The base carries a robot arm on a flat steel plate and takes in its cable; 600 are needed a year. Heights count from the plate, angles about the vertical axis. The plate has four M10 threads on a 180 mm circle at 45°, and 6 mm dowels at 90 mm radius at 0° and 180°. The first joint's flange, 140 mm across, seats at height 67.2; its rim has twelve M5 threads at 78.0, evenly spaced from 15°, and a 4 mm pin at 80.6, at 0°. A trim ring and a rubber band, 152 mm outside, surround that seat from 65.2 to 85.2, where the turning housing begins. An M25 x 1.5 socket enters level at 90°, its face 84 mm from the axis and 32 high, and its cable must be tied inside. A 3 mm cover, 144 mm across, closes the underside with four M3 screws on a 132 mm circle, evenly spaced from 0°. Tilting moment and torque reach 460 N m, and the site is dusty and splashed.

The base must spread 460 N m from a 140 mm flange to a 180 mm bolt circle and leave room for cable. A hollow cone does both: 206 mm at the foot, 152 mm at the top, with walls of about 6 mm. I cast it in A356 in a gravity die round one core, since the room inside is wider than its openings.

- **Bolts:** tilting across a diagonal is worst and loads one bolt with 460 / 0.18 = 2.6 kN. Each bears on 12 mm of metal in a pocket that is open outward and upward.
- **Dowels:** one hole is round and the other is an 8 mm slot, so spacing errors do not jam them.
- **Collar:** its 4.5 mm wall takes twelve radial countersunk screws, reached with a straight driver. An open slot takes the flange's pin.
- **Socket:** a pad thickens the wall to 10 mm for the thread. A cast tongue behind it takes the cable tie. Over a plain 10 mm foot the core would be only 2 mm thick under the pad and 3 mm under the tongue, and would break there in the pour. So the foot rises to 18 mm under them, flush with the tongue's top, 24 mm wide, from 2 mm inside the 120 mm opening out to the wall. Beside this rise the core is at least 6 mm thick. The cover's screw at 90° goes into the rise, in a blind hole 8.5 mm deep from the cover's seat.
- **Underside:** a 3.5 mm recess keeps the cover clear of the plate. Bare metal on metal does not seal, and both dowel holes run through into the room, the slot with gaps beside its pin, so dust and splashes would creep in. When the base is mounted, one closed bead of neutral-curing silicone sealant is therefore laid round the foot's face, inside the bolt holes and outside the dowel holes, where the face leaves it at least 9 mm. The bolts are tightened while it is wet, so that the foot still seats on the steel. Each time the base is lifted off, both faces are cleaned and a new bead is laid.

The part in CadQuery (millimetres):

```python
"""Base."""

import cadquery as cq

SHOULDER_HEIGHT = 165.2  # mounting face to J2
LEAD_IN = 0.5
CLEAR = {2: 2.4, 3: 3.4, 4: 4.5, 5: 5.5, 6: 6.6, 10: 11}
SUNK_HEAD = 2.24  # ISO 10642, in diameters
SUNK_BY = 0.2  # under a round face
CLOCK_PIN = (4, 8)
CLOCK_SLOT = 4.04
REAM = 0.02  # a pin's hole is so much under where it is pressed in, and over where it slips
BAND_T = 1.5
SEAM_GAP = 0.6  # between a collar and the housing that turns on it


class Drive:
    """One size of joint. Its z runs up from the second joint's axis (J2), SHOULDER_HEIGHT above the plate."""

    def __init__(s, r, start, band, ring, flange_r, flange_t, screw, screws, spline_t):
        s.r = r  # barrel at the seam
        s.start = start  # the housing's end at the seam
        s.flange_r = flange_r
        s.screw, s.screws = screw, screws
        s.ring_z = start - band - ring  # the base's shoulder, under the trim ring
        s.collar_r = r - BAND_T
        s.seam_screw_z = start - band + SUNK_HEAD * screw / 2 + SUNK_BY
        s.spline_z = start + screw - spline_t
        s.face = s.spline_z - flange_t  # the output face


LARGE = Drive(r=76, start=-80, band=13, ring=7, flange_r=70, flange_t=12, screw=5, screws=12, spline_t=11)
BASE_R, FOOT_H, BASE_WALL = 103, 10, 6
BASE_H = SHOULDER_HEIGHT + LARGE.ring_z
BOLT_R, BOLT_SEAT, SCALLOP_R, SCALLOP_BACK = 90, 12, 16, (13.3, 13.8)
BASE_PIN_R, BASE_PIN, BASE_SLOT = 90, (6, 16), 8  # one pin stands in a hole, the other in a slot
BASE_MOUTH = 60
COVER_R = 72
COVER_BOLTS = 66
COVER_RECESS = 3.5
BASE_SOCKET_Z, BASE_SOCKET_Y, BASE_SOCKET_THREAD, BASE_SOCKET_L = 32, 84, (25, 1.5), 10  # the cable's plug passes the thread
BASE_SOCKET_SEAT = 32
TONGUE = (10, 36, 5)
TONGUE_TOP = 18
RISE_W = 24  # under socket and tongue the foot rises to the tongue's top


def chamfered(corners):
    """A closed outline; a corner (r, z, c) is broken by c."""
    points = []
    for before, here, after in zip(corners[-1:] + corners, corners, corners[1:] + corners[:1]):
        corner = cq.Vector(*here[:2])
        if len(here) > 2:
            ends = [corner + (cq.Vector(*other[:2]) - corner).normalized() * here[2] for other in (before, after)]
        else:
            ends = [corner]
        points += [(p.x, p.y) for p in ends]
    return points


def turned(corners):
    """A round piece, revolved about z from its half section."""
    return cq.Workplane("XZ").polyline(chamfered(corners)).close().revolve(360, (0, 0, 0), (0, 1, 0))


def evenly(count, phase=0.0):
    return [(k + phase) * 360 / count for k in range(count)]


def sunk_hole(d, depth):
    mouth, shank = SUNK_HEAD * d / 2 + SUNK_BY, CLEAR[d] / 2
    return turned([(0, 0.1), (mouth + 0.1, 0.1), (shank, shank - mouth), (shank, -depth), (0, -depth)])


def collar(s):
    """The base's collar, which takes the joint's flange."""
    mouth = s.start - SEAM_GAP
    return turned([(s.flange_r - 3.9, s.ring_z), (s.collar_r, s.ring_z), (s.collar_r, mouth), (s.flange_r - 3.9, mouth)])


def collar_bore(s):
    mouth = s.start - SEAM_GAP
    return turned([(0, s.face), (s.flange_r, s.face), (s.flange_r, mouth - LEAD_IN), (s.flange_r + LEAD_IN, mouth), (0, mouth)])


def scallop(grown=0.0):
    """The pocket over one mounting bolt, open outward and upward."""
    rings = [
        cq.Workplane("XY", origin=(BOLT_R - back + r + 20, 0, z)).slot2D(40 + 2 * (r + grown), 2 * (r + grown)).val()
        for z, r, back in ((BOLT_SEAT - grown, SCALLOP_R, SCALLOP_BACK[0]), (BASE_H, SCALLOP_R + 2, SCALLOP_BACK[1]))
    ]
    return cq.Workplane(obj=cq.Solid.makeLoft(rings))


def base_skin():
    pocket = scallop()
    skin = turned([(0, 0), (BASE_R, 0), (BASE_R - 0.3, FOOT_H), (LARGE.r, BASE_H), (0, BASE_H)])
    for turn in evenly(4, 0.5):
        skin = skin.cut(pocket.rotate((0, 0, 0), (0, 0, 1), turn))
    return skin


def base_room():
    """The cored inside of the base."""
    pocket, throat = scallop(BASE_WALL), LARGE.flange_r - 4
    room = turned([(0, -20), (BASE_MOUTH, -20), (BASE_MOUTH, FOOT_H), (BASE_R - BASE_WALL - 1, FOOT_H, 4),
                   (LARGE.r - BASE_WALL + 3, BASE_H - 9), (throat, BASE_H - 5), (throat, BASE_H + 40), (0, BASE_H + 40)])
    for turn in evenly(4, 0.5):
        room = room.cut(pocket.rotate((0, 0, 0), (0, 0, 1), turn))
    # pad behind the socket
    back = BASE_SOCKET_Y - BASE_SOCKET_L
    room = room.cut(cq.Workplane("ZX", origin=(0, back, BASE_SOCKET_Z)).circle(BASE_SOCKET_SEAT / 2 + 4).extrude(30))
    for width, length in ((TONGUE[0], TONGUE[1] + 1), (TONGUE[0] + 6, TONGUE[2])):
        room = room.cut(
            cq.Workplane("XY", origin=(0, back - TONGUE[1], TONGUE_TOP - TONGUE[2]))
            .box(width, length, TONGUE[2], centered=(True, False, False))
        )
    # the foot's rise: a core 2 or 3 thick under pad and tongue would break in the pour
    return room.cut(
        cq.Workplane("XY", origin=(0, BASE_MOUTH - 2, -1))
        .box(RISE_W, BASE_R - BASE_MOUTH, TONGUE_TOP + 1, centered=(True, False, False))
    )


joint = (0, 0, SHOULDER_HEIGHT)
base = (
    base_skin()
    .union(collar(LARGE).translate(joint))
    .cut(base_room())
    .cut(collar_bore(LARGE).translate(joint))
    .cut(cq.Workplane("XY").circle(COVER_R + 0.5).extrude(COVER_RECESS))
)

# seam screws
seam_screw = (
    sunk_hole(LARGE.screw, LARGE.collar_r - LARGE.flange_r + 1)
    .rotate((0, 0, 0), (0, 1, 0), 90)
    .translate((LARGE.collar_r, 0, SHOULDER_HEIGHT + LARGE.seam_screw_z))
)
for turn in evenly(LARGE.screws, 0.5):
    base = base.cut(seam_screw.rotate((0, 0, 0), (0, 0, 1), turn))

# The joint's zero: its encoder is set to this pin on the bench.
flange_pin_z = SHOULDER_HEIGHT + LARGE.start - SEAM_GAP - CLOCK_PIN[0]
base = base.cut(
    cq.Workplane("YZ", origin=(LARGE.flange_r - 1, 0, flange_pin_z + 4.5))
    .slot2D(10 + CLOCK_SLOT, CLOCK_SLOT, 90)
    .extrude(CLOCK_PIN[1])
)

# mounting bolts and pins
base = base.cut(cq.Workplane("XY").polarArray(BOLT_R, 45, 360, 4).circle(CLEAR[10] / 2).extrude(BOLT_SEAT))
# into the room; a bead of sealant round the foot's face keeps dust and splashes out
base = base.cut(cq.Workplane("XY").center(BASE_PIN_R, 0).circle(BASE_PIN[0] / 2).extrude(FOOT_H + 1))
base = base.cut(cq.Workplane("XY").center(-BASE_PIN_R, 0).slot2D(BASE_SLOT, BASE_PIN[0] + REAM).extrude(FOOT_H + 1))

# the one in the foot's rise is blind, with room for the tap
base = base.cut(cq.Workplane("XY").polarArray(COVER_BOLTS, 0, 360, 4).circle(3 / 2).extrude(FOOT_H + 2))

# the cable's socket
socket = cq.Workplane("ZX", origin=(0, BASE_SOCKET_Y, BASE_SOCKET_Z))
base = base.cut(socket.circle(BASE_SOCKET_SEAT / 2).extrude(20))
base = base.cut(socket.circle(BASE_SOCKET_THREAD[0] / 2).extrude(-BASE_SOCKET_L))

result = base
```
